The foam pad in our thigh cuff has to come out for washing, and also to reach the screws behind it. Its outer face is loop fabric. Please design the pieces that hold it in the rigid PA12 shell, one on each side of the cuff and both alike; that's eight a year.

The shell's inside radius is 90 mm. Measured from straight ahead, recesses for strap rivets reach back to 108° on one side. The recesses for the screws start at 169°, near the middle of the back. Between these the shell is at least 48 mm high. In use the leg presses the pad home, so your pieces only have to keep it from slipping while the cuff is put on. Expect sweat.

Since the pad already has a loop face, a patch of hook tape bonded inside the shell holds it, with no fasteners near the leg. The pad can be peeled off and pressed back without tools.

Each patch runs from 112° to 142°. It starts behind the rivet recesses, so one piece serves both sides, and ends far ahead of the screws, so these are free as soon as the pad is out. At 90 mm radius that makes a strip 47 mm long. It is 38 mm wide, well inside the shell's rims, where a finger can start to lift the pad.

Two patches give about 36 cm² of grip. More would only make the foam tear when it is peeled off. The tape is 1 mm thick, so the pad hardly stands off the shell. It is laser cut from the roll, which seals the edges against fraying in sweat and washing.

The model, in CadQuery:

```python
"""Thigh pad tape."""

import math

import cadquery as cq

PAD_TAPE_T, PAD_TAPE_W, PAD_TAPE_START, PAD_TAPE_ANGLE = 1, 38, 112, 30
CUFFS = {"Thigh": (90, 68, 208, 115), "Calf": (60, 58, 138, 98), "Ankle": (50, 52, 284, 92)}


def polar(r, angle):
    return r * math.cos(math.radians(angle)), r * math.sin(math.radians(angle))


def arc_band(plane, inner, outer, start, sweep):
    """Part of a ring, counter-clockwise from start."""
    middle, end = start + sweep / 2, start + sweep
    return (
        cq.Workplane(plane)
        .moveTo(*polar(inner, start))
        .lineTo(*polar(outer, start))
        .threePointArc(polar(outer, middle), polar(outer, end))
        .lineTo(*polar(inner, end))
        .threePointArc(polar(inner, middle), polar(inner, start))
        .close()
    )


radius = CUFFS["Thigh"][0]

result = arc_band("YZ", radius - PAD_TAPE_T, radius, PAD_TAPE_START, PAD_TAPE_ANGLE).extrude(PAD_TAPE_W / 2, both=True)
```
